Inside a writing desk, three small drawers stand side by side under a shelf. Design the board they run on.

Datum is the front of the insert's end panels, at their lower edge. The end panels are 946 mm apart, with housings 4 mm deep and 9.1 high, open at the bottom. The case's back is 163 mm behind the datum and can take screws 130 and 450 mm either side of the middle. Two upright dividers, 6 mm thick, stand 158.7 mm either side of the middle. The drawer fronts are 15 mm thick, stand 5 mm ahead of the datum when shut, and hang down in front of your board; they need something to stop against. A sliding flap passes 2 mm below. The shelf's 50 N comes down through the dividers. Heated room, 300 a year.

With the flap only 2 mm below, sag is the risk, and there is no room for a rib underneath. The board is 9 mm veneered plywood, 954 mm long, so that it enters each end housing by 4 mm. Its rear edge has four pilot holes for screws through the back, which hold that edge up between the ends. The front edge is free, so its sag under the shelf load is still to be tested.

The front edge lies 10 mm behind the datum. That is where the rear of a 15 mm drawer front comes when it stands 5 mm proud, so the edge itself stops the drawers and the fronts hide its plies.

Two housings across the top, 6.2 mm wide and 4 deep, locate the dividers and leave 5 mm of board. The board is cut and housed from sheet, its rear edge bored in a jig, then stained and lacquered. The two housings, the end edges and the 4 mm of top face next to them are masked from the lacquer, because they are glued: the end housings are open at the bottom, so only glue holds the board up there.

CAD program (CadQuery, mm):

```python
"""Insert floor. Screwed to the back, which keeps it from sagging onto the flap."""

import cadquery as cq

WIDTH, DEPTH, PANEL = 1000, 416, 18
BACK_T = 4
FIT = 0.2  # play in a glued housing
INNER = WIDTH / 2 - PANEL
INSIDE = DEPTH - BACK_T
INSERT_Y, INSERT_T, THIN = 249, 9, 6
SMALL_PROUD = 5
INSERT_HOUSING = 4
BAY = (2 * (INNER - INSERT_T) - 2 * THIN) / 3
FRONT_T = 15
BACK_SCREWS, BACK_PILOT = (-450, -130, 130, 450), 17
PILOT = {3: 2.1, 4: 2.8}

set_back = FRONT_T - SMALL_PROUD
housed_from = INSERT_T - INSERT_HOUSING
back = INSIDE - INSERT_Y

result = (
    cq.Workplane("XY", origin=(0, set_back, 0))
    .box(
        2 * (INNER - INSERT_T + INSERT_HOUSING),
        back - set_back,
        INSERT_T,
        centered=(True, False, False),
    )
    .copyWorkplane(cq.Workplane("XY", origin=(0, DEPTH / 2, housed_from)))
    .rarray(BAY + THIN, 1, 2, 1)
    .rect(THIN + FIT, DEPTH)
    .cutBlind(INSERT_HOUSING)
    .copyWorkplane(cq.Workplane("XZ", origin=(0, back, INSERT_T / 2)))
    .pushPoints([(x, 0) for x in BACK_SCREWS])
    .circle(PILOT[3] / 2)
    .cutBlind(BACK_PILOT)
)
```
